This part closes top and right of a rack power unit; nothing rigid may stand out in its bay. Datum: middle of the case's lower front edge; x right, y rearward, z up. Outside 73.5 x 40 x 515 mm, 525 at right.

The base, 1 mm sheet, has a right lip at x 34.75 to 35.75, 12 high. Its L-slots, 3.4 high at z 7, admit hooks from above, 3.5 long from y 240.5, 348.5 and 508; they then slide 4 forward. Its left wall, inner face x −35.75, has pegs up to z 29.5. M3 screws: left (y, z) (180, 34), (345, 34); right (515.5, 11); top (x, y) (29, 6). Fan: 40 mm square, corners R4, flush with top to y 29.5. Label: 58 x 92, centred at y 124. Rear grille: 2.5 mm rivets, right wall (509, 25), (509, 34.5); its flanges, 12 deep, lie inside both side walls. Spring finger strips, 0.05 mm thick with legs 8.4 apart, each hook into a pair of slots, 4.75 long per finger: nine fingers across the top, centred at (x, y) (0, 61.5), and five up the right wall, at (y, z) (24.5, 20). Inside the left wall the front panel's flange reaches y 12 and z 37, and a like strip y 31 and z 32.

Fitted by hand; 100,000 a year.

Hand fitting should need few screws, so the right side has only one. Three hooks are lanced out of the wall and stepped in by 2.1 mm, two sheets plus 0.1 mm, so they slide behind the base's lip. About 3 mm of each lies behind solid lip after the slide.

The sheet is 1 mm galvanised steel from a progressive die, with the top carrying the strip. On the left a flange runs down to z 29.5 and rests on the pegs. Two drawn and tapped collars in it give the M3 screws 2.1 mm of thread where the bare sheet has 1 mm.

The fan's window is 39 x 30.2 mm. The label lies in a recess 0.3 mm deep with sloped edges, so the bay can't scrape it. Rivet holes are countersunk, and 2.7 mm wide because a pair must line up through two bent pieces. The right wall's lower edge has five shallow notches.

The part in FreeCAD (millimetres):

```python
"""Cover."""

import math

import FreeCAD as App
import Part
from FreeCAD import Vector

W, H, L = 73.5, 40, 515
T, R = 1, 1  # sheet, inside bend radius
OUT, IN, BEND = W / 2, W / 2 - T, R + T
EAR_L, EAR_Z, EAR_R = 10, (3, 20), 1.5
WINDOW_W, WINDOW_L = 39, 30.2  # the fan stands flush in top and floor
LABEL_W, LABEL_L, LABEL_Y, LABEL_DEEP = 60, 94, 124, 0.3
WALL_Z, NOTCH_L, NOTCH_H, NOTCH_YS = 1, 16, 2.5, [37 + 114 * k for k in range(5)]
LANCE_L, LANCE_W, LANCE_Z, LANCE_YS = 7, 3, 7, (236, 344, 503.5)
LANCE_STEP = 2 * T + 0.1  # the cover's lances step through the base's right lip and hook behind it
LANCE_R = 0.1
LIP_Y = 36
FLANGE, FLANGE_Y, FLANGE_Z = 12, 6, 29.5  # depth of the rear grille's flanges; start and edge of the cover's left one
M3, M3_CLEAR, CSK_D, CSK_ANGLE, COLLAR_H = 3, 3.2, 5.7, 120, 1.1
RIVET_D = 2.5
RIVET_HEAD = 4.5
PAIR_PLAY = 0.2  # rivets that go in as a pair through bent pieces, whose holes scatter
GRILLE_Y, GRILLE_RIVET_ZS = 509, (25, 34.5)

TOP_SCREW = (29, 6)  # x, y
EAR_SCREW = (L + 0.5, 11)  # y, z, as for all in the side walls
COVER_SCREWS = [(180, 34), (345, 34)]
GRILLE_RIVETS = [(GRILLE_Y, z) for z in GRILLE_RIVET_ZS]
FINGER_T = 0.05
FINGER_SPAN = 8.4
FINGER_PITCH = 4.75
LONG_FINGERS, SHORT_FINGERS, LONG_Y, SHORT_Y = 9, 5, 61.5, 24.5
FINGER_SLOT = 1.2
SLOT_PITCH = FINGER_SPAN - FINGER_T + FINGER_SLOT


def block(xs, ys, zs):
    """A box between limits."""
    sizes = [b - a for a, b in (xs, ys, zs)]
    return Part.makeBox(*sizes, Vector(xs[0], ys[0], zs[0]))


def about(middle, size):
    return middle - size / 2, middle + size / 2


def outline(*parts):
    """Face in the XY plane through points (x, y) and arcs (centre x, y, radius, start and end angle)."""
    runs = []
    for x, y, *arc in parts:
        if arc:
            r, a, b = arc
            angles = [math.radians(t) for t in (a, (a + b) / 2, b)]
            runs.append([Vector(x + r * math.cos(t), y + r * math.sin(t), 0) for t in angles])
        else:
            runs.append([Vector(x, y, 0)])
    edges = []
    for previous, run in zip(runs[-1:] + runs[:-1], runs):
        edges.append(Part.LineSegment(previous[-1], run[0]).toShape())
        if len(run) == 3:
            edges.append(Part.Arc(*run).toShape())
    return Part.Face(Part.Wire(edges))


def lance(y):
    """Tongue stepped inwards from the right wall by two bends of 45 degrees."""
    root = y + LANCE_L / 2
    tip = root - LANCE_L + LANCE_STEP * (math.sqrt(2) - 1)  # the slant takes up length
    setback = (LANCE_R + T / 2) * (math.sqrt(2) - 1)
    start, end = root + setback, root - LANCE_STEP - setback  # of the two bends
    face = outline(
        (OUT, root + T),
        (IN - LANCE_R, start, LANCE_R + T, 0, -45),
        (OUT - LANCE_STEP + LANCE_R, end, LANCE_R, 135, 180),
        (OUT - LANCE_STEP, tip),
        (IN - LANCE_STEP, tip),
        (OUT - LANCE_STEP + LANCE_R, end, LANCE_R + T, 180, 135),
        (IN - LANCE_R, start, LANCE_R, -45, 0),
        (IN, root + T),
    )
    return face.extrude(Vector(0, 0, LANCE_W)).translated(Vector(0, 0, LANCE_Z - LANCE_W / 2))


def label_panel(z):
    """The label's field with slanted sides up to z and upright ones above."""
    panel = block(
        about(0, LABEL_W + 2 * LABEL_DEEP),
        about(LABEL_Y, LABEL_L + 2 * LABEL_DEEP),
        (z - LABEL_DEEP, z + LABEL_DEEP),
    )
    upright = [e for e in panel.Edges if abs(e.Vertexes[0].Z - e.Vertexes[1].Z) > LABEL_DEEP]
    panel = panel.makeFillet(2 + LABEL_DEEP, upright)
    bottom = min(panel.Faces, key=lambda f: f.CenterOfMass.z)
    return panel.makeChamfer(LABEL_DEEP, bottom.Edges)


def countersunk(position, direction, diameter, head):
    """Hole through the sheet with its countersink."""
    depth = head / 2 / math.tan(math.radians(CSK_ANGLE / 2))
    hole = Part.makeCylinder(diameter / 2, T, position, direction)
    return hole.fuse(Part.makeCone(head / 2, 0, depth, position, direction))


# left flange, top and right wall
section = outline(
    (-IN, FLANGE_Z),
    (BEND - IN, H - BEND, BEND, 180, 90),
    (OUT - BEND, H - BEND, BEND, 90, 0),
    (OUT, WALL_Z),
    (IN, WALL_Z),
    (OUT - BEND, H - BEND, R, 0, 90),
    (BEND - IN, H - BEND, R, 90, 180),
    (T - IN, FLANGE_Z),
)
cover = section.rotated(Vector(0, 0, 0), Vector(1, 0, 0), 90).extrude(Vector(0, L, 0))
ear = block((IN, OUT), (L, L + EAR_L), EAR_Z)
corners = [
    e
    for e in ear.Edges
    if abs(e.Vertexes[0].X - e.Vertexes[1].X) > T / 2 and e.CenterOfMass.y > L + EAR_L / 2
]
cover = cover.fuse(ear.makeFillet(EAR_R, corners)).removeSplitter()

cover = cover.cut(block((-IN, BEND + 0.5 - IN), (0, FLANGE_Y), (FLANGE_Z, H)))  # the left flange ends at a relief
cover = cover.fuse(block((-IN, BEND + 0.5 - IN), (0, FLANGE_Y - 1.5), (H - T, H)))
cover = cover.cut(block((-IN, T - IN), (0, LIP_Y), (FLANGE_Z, H - BEND - 0.5)))
cover = cover.cut(block((-IN, T - IN), (L - FLANGE - 1, L), (FLANGE_Z, H - BEND)))
cover = cover.cut(block((-IN, BEND - IN), (L - FLANGE - 1, L), (H - BEND, H)))
cover = cover.cut(block(about(0, WINDOW_W), (0, WINDOW_L), (H - T, H)))

# recess for the rating label
cover = cover.fuse(label_panel(H - T)).cut(label_panel(H))

for y in NOTCH_YS:
    cover = cover.cut(block((IN, OUT), about(y, NOTCH_L), (0, NOTCH_H)))
for y in LANCE_YS:
    cover = cover.cut(block((IN, OUT), about(y, LANCE_L), about(LANCE_Z, LANCE_W)))
    cover = cover.fuse(lance(y))

# finger slots in the top and the right wall
for y in about(LONG_Y, SLOT_PITCH):
    cover = cover.cut(block(about(0, LONG_FINGERS * FINGER_PITCH), about(y, FINGER_SLOT), (H - T, H)))
for y in about(SHORT_Y, SLOT_PITCH):
    cover = cover.cut(block((IN, OUT), about(y, FINGER_SLOT), about(H / 2, SHORT_FINGERS * FINGER_PITCH)))

# countersinks
down, inwards = Vector(0, 0, -1), Vector(-1, 0, 0)
cover = cover.cut(countersunk(Vector(*TOP_SCREW, H), down, M3_CLEAR, CSK_D))
cover = cover.cut(countersunk(Vector(OUT, *EAR_SCREW), inwards, M3_CLEAR, CSK_D))
for y, z in GRILLE_RIVETS:
    cover = cover.cut(countersunk(Vector(OUT, y, z), inwards, RIVET_D + PAIR_PLAY, RIVET_HEAD))

# tapped M3 collars, drawn from the second sheet under a screw
for y, z in COVER_SCREWS:
    collar = Part.makeCylinder((M3 + T) / 2, COLLAR_H, Vector(T - IN, y, z), Vector(1, 0, 0))
    thread = Part.makeCylinder(M3 / 2, COLLAR_H + T, Vector(-IN, y, z), Vector(1, 0, 0))
    cover = cover.fuse(collar).cut(thread)

result = cover.removeSplitter()
Part.show(result)
```
